We need a cover for the driver board at the back of an arm drive. It protects the board from knocks during assembly and service, and carries no load. 800 a year, for dry use.

Everything is measured from the motor axis and the end shield's rear face. The shield is 55.8 mm across and 2 mm thick. The cover's M2 screws go through it at radius 26, at 0, 120 and 240 degrees, and need 5 mm of thread in the housing beyond. At 90 and 270 degrees, same radius, stand the heads of the shield's own screws, 3.8 mm across and 2 mm high. The board is 46 mm across and its back is 3.7 mm off the shield. It lies on a round ledge of the shield, 47 mm across and 2.5 mm high. Two cables plug in at radius 21, 31 degrees either side of the 180 degree direction, and leave that way.

In one place the drive sits in a 56 mm bore, where the next piece begins 12 mm behind the shield.

The bore and the piece behind leave room for a cup 55.8 mm across and 11 mm high. At 800 a year it is worth a mould. PC-ABS is tough and insulates, with a 1.8 mm wall and 1 degree of draft.

The screws sit so near the edge that a closed well round each head would break through the rim. I leave the wells open to the side and let their bosses run into the skirt. The floor under each head is 5 mm, so an M2 x 12 passes it and the shield and keeps 5 mm of thread. The bosses are cut back round the board and its ledge.

Two notches in the rim, 4.4 mm wide and 2.3 mm high, clear the shield's screw heads. For the cables, one 28 mm wide window opens both the side and the end, to 4 mm past the centre, so the plugs can be reached with the lid on. Its flanks lean 3 degrees, so the two mould halves can shut against each other there without a slide.

CAD program (build123d, mm):

```python
"""Small lid. Z is the motor axis. The end shield's rear face lies at z = -42, and the cover reaches back from it to z = -53."""

import math
from collections import defaultdict
from types import SimpleNamespace
from build123d import *

CLEAR = {2: 2.4, 2.5: 2.9, 3: 3.4, 4: 4.5, 5: 5.5, 6: 6.6}
COUNTERBORE = {2: 4.4, 3: 6.2, 4: 7.7, 5: 9.2}
DRAFT, SHUT_OFF = 1, 3  # degrees, on moulded walls and in their windows
INNER_R, ROOT_R = 0.5, 0.3  # the radius of a moulding's inside corners, and of the roots of its bosses and ribs, in walls
SHIELD_FLANGE = 2
LEDGE = 2.5
SMALL_DRIVE = dict(small=True, core=-26.5, winding=2, magnets=2.5, shield_boss=16.2, shield_floor=1, wheel_angle=115, board_d=46, board_t=1.2, ledge_d=35, board_screw=2, board_r=20, board_angles=(90, 270),
                   cover_screw=2, cover_angles=(0, 120, 240), shield_angles=(90, 270), phase_angles=(-20, 0, 20), phase_hole=3.6, phase_drill=1.6, phase_r=20, cover_depth=13, cover_floor=5,
                   front=0, mount_screw=3, mount_engaged=7, speed=600)
SMALL = SimpleNamespace(name="Small", housing="Small housing", gearbox="Reducer", od=56, stator=48, bore=32, stack=10, back=-40, hub_holes=(8.2, 5.5), bearing=(30, 41, 5), reducer=45, reducer_front=-7.5, boss=34.5, lip=5,
                        mount_r=25, mount_angles=range(45, 360, 90), out_r=10.5, out_screw=4, rated=12, peak=34, **SMALL_DRIVE)
DRUM_D = 135
DRUM_STEP = 1
ANKLE_CAP_D = 68
COVER_WALL = 1.8
BOSS_WALL = 1.2
CAP_HOOD = (38.5, 10)  # only on a cover ANKLE_CAP_D across, not on this one: the reach and the radius of a lobe on its side


def polar(r, angle):
    return r * math.cos(math.radians(angle)), r * math.sin(math.radians(angle))


def outline(*corners):
    """A polygon from corners (x, y) or (x, y, radius)."""
    with BuildSketch() as sketch:
        Polygon(*[c[:2] for c in corners], align=None)
        for c in corners:
            if len(c) == 3:
                fillet(sketch.vertices().sort_by_distance((*c[:2], 0))[0], c[2])
    return sketch.sketch


def rounded_section(*corners):
    """Half the section of a round moulding, from corners (r, z) or (r, z, radius)."""
    return Plane.XZ * outline(*corners)


def belt(*circles):
    """The outline that runs anticlockwise round circles (x, y, r); it is hollow where r is negative."""
    runs = []
    for (x0, y0, r0), (x1, y1, r1) in zip(circles, circles[1:] + circles[:1]):
        out = math.degrees(math.atan2(y1 - y0, x1 - x0) - math.acos((r0 - r1) / math.hypot(x1 - x0, y1 - y0)))
        runs.append((Vector(x0, y0) + polar(r0, out), Vector(x1, y1) + polar(r1, out), out))
    with BuildSketch() as sketch:
        with BuildLine():
            for (x, y, r), (_, arrive, a), (leave, end, b) in zip(circles, runs[-1:] + runs[:-1], runs):
                sweep = (b - a) % 360 if r > 0 else -((a - b) % 360)
                ThreePointArc(arrive, Vector(x, y) + polar(r, a + sweep / 2), leave)
                Line(leave, end)
        make_face()
    return sketch.sketch


def slab(x0, x1, y0, y1, r=0):
    return outline(*[(x, y, r) if r else (x, y) for x, y in ((x0, y0), (x1, y0), (x1, y1), (x0, y1))])


def disc(d, at=(0, 0)):
    with BuildSketch() as sketch:
        with Locations(at):
            Circle(d / 2)
    return sketch.sketch


def drafted(sketch, z0, z1, taper, at=Location()):
    """A solid that has this outline at z0 and widens toward z1."""
    with BuildPart() as part:
        extrude(Pos(0, 0, z0) * sketch, amount=abs(z1 - z0), dir=(0, 0, z1 - z0), taper=-taper)
    return at * part.part


def corners_of(room):
    """The sharp outside edges of a room, which become the inside corners of the moulding round it."""
    faces, found = defaultdict(list), []
    for face in room.faces():
        for edge in face.edges():
            faces[edge].append((face, edge))
    for (a, edge), (b, _) in (pair for pair in faces.values() if len(pair) == 2):
        if a.normal_at(edge @ 0.5).cross(b.normal_at(edge @ 0.5)).dot(edge % 0.5) > 0.1:
            found.append(edge)
    return found


def rim_r(d):
    return (d.od + d.stator) / 4


def board_z(d):
    return d.back - SHIELD_FLANGE - LEDGE


def cover_form(d, across, face, bevel, skirt, wall=0.0):
    """The cover's outside, or the room that lies a wall inside it, whose corners are round."""
    end, r, radius = d.back - d.cover_depth + wall, across / 2 - wall, INNER_R * COVER_WALL
    shoulder, bend, step = r - (skirt - end + wall - bevel) * math.tan(math.radians(DRAFT)), [radius] * bool(wall), face / 2 - 1.5
    middle = [(0, end - DRUM_STEP), (step - 0.75 * wall, end - DRUM_STEP, *bend), (step + DRUM_STEP * math.tan(math.radians(15)), end, *[radius] * (not wall))] if across == DRUM_D else [(0, end)]
    edge = [(shoulder, end, bevel)] if wall and bevel < 3 else [(face / 2 - 0.3 * wall, end, *bend), (shoulder, end + bevel - 0.3 * wall, *bend)]
    with BuildPart() as part:
        revolve(rounded_section(*middle, *edge, (r, skirt), (0, skirt)), Axis.Z)
        if across == ANKLE_CAP_D:
            reach, lobe = CAP_HOOD
            hood = drafted(belt((lobe - reach, 0, lobe - wall), (0, 0, r - 1)), skirt, end + bevel + 0.5, -DRAFT)
            add(hood.fillet(radius, hood.faces().sort_by()[0].edges()) if wall else hood)
    return part.part


def cover_openings(d, across, face, *_):
    """The screws' wells and holes, and the cables' window, which only a cover ANKLE_CAP_D across does without."""
    r, end, seat, well = across / 2, d.back - d.cover_depth - 2, d.back - SHIELD_FLANGE, COUNTERBORE[d.cover_screw] / 2
    wells = belt((rim_r(d), 0, well), (r + 5, 0, well)) if across < d.od + 4 else disc(2 * well, (rim_r(d), 0))
    window = slab(-r - 3, 4, -14, 14, 3) if d.small else slab(-r - 3, -min(r - 8, face / 2 + 3), -13, 13, 2)
    with BuildPart() as part:
        for angle in d.cover_angles:
            add(drafted(wells, seat - d.cover_floor, end, DRAFT, Rot(0, 0, angle)))
            add(drafted(disc(CLEAR[d.cover_screw], polar(rim_r(d), angle)), seat, seat - d.cover_floor, DRAFT))
        if across != ANKLE_CAP_D:
            add(drafted(window, seat - (3 if d.small else 2), end, SHUT_OFF))
    return part.part


def cover_notches(d, across, *_):
    """Room for the heads of the end shield's screws, in a cover that stands on the shield."""
    seat, half = d.back - SHIELD_FLANGE, COUNTERBORE[d.cover_screw] / 2
    return [drafted(slab(rim_r(d) - half, across / 2 + 2, -half, half), seat - d.cover_screw - 0.3, seat + 1, SHUT_OFF, Rot(0, 0, angle)) for angle in d.shield_angles if across < d.od + 4]


def drive_cover(d, *sizes):
    """A cup over the driver board. sizes: across its skirt, across its face, the bevel's height, and the skirt's z."""
    seat, boss, skirt = d.back - SHIELD_FLANGE, COUNTERBORE[d.cover_screw] + 2 * BOSS_WALL, sizes[-1]
    boss_outline = disc(boss, (rim_r(d), 0)) if sizes[0] == DRUM_D else belt((rim_r(d), 0, boss / 2), (sizes[0], 0, boss / 2))  # in the narrow covers, the screws' bosses run out into the skirt
    with BuildPart() as room:
        add(cover_form(d, *sizes, COVER_WALL))
        for angle in d.cover_angles:
            add(drafted(boss_outline, seat, d.back - d.cover_depth - 1, DRAFT, Rot(0, 0, angle)), mode=Mode.SUBTRACT)
        fillet([edge for edge in corners_of(room.part) if edge.bounding_box().min.Z < skirt - 0.01], ROOT_R * COVER_WALL)
        add(drafted(disc(d.board_d + 1.3), board_z(d) - d.board_t - 0.3, seat, DRAFT))
    with BuildPart() as part:
        add(cover_form(d, *sizes))
        add(room.part, mode=Mode.SUBTRACT)
        add([cover_openings(d, *sizes), *cover_notches(d, *sizes)], mode=Mode.SUBTRACT)
    return part.part


SMALL_LID = (SMALL, SMALL.od - 0.2, SMALL.od - 3, 1, SMALL.back - SHIELD_FLANGE)

result = drive_cover(*SMALL_LID)
```
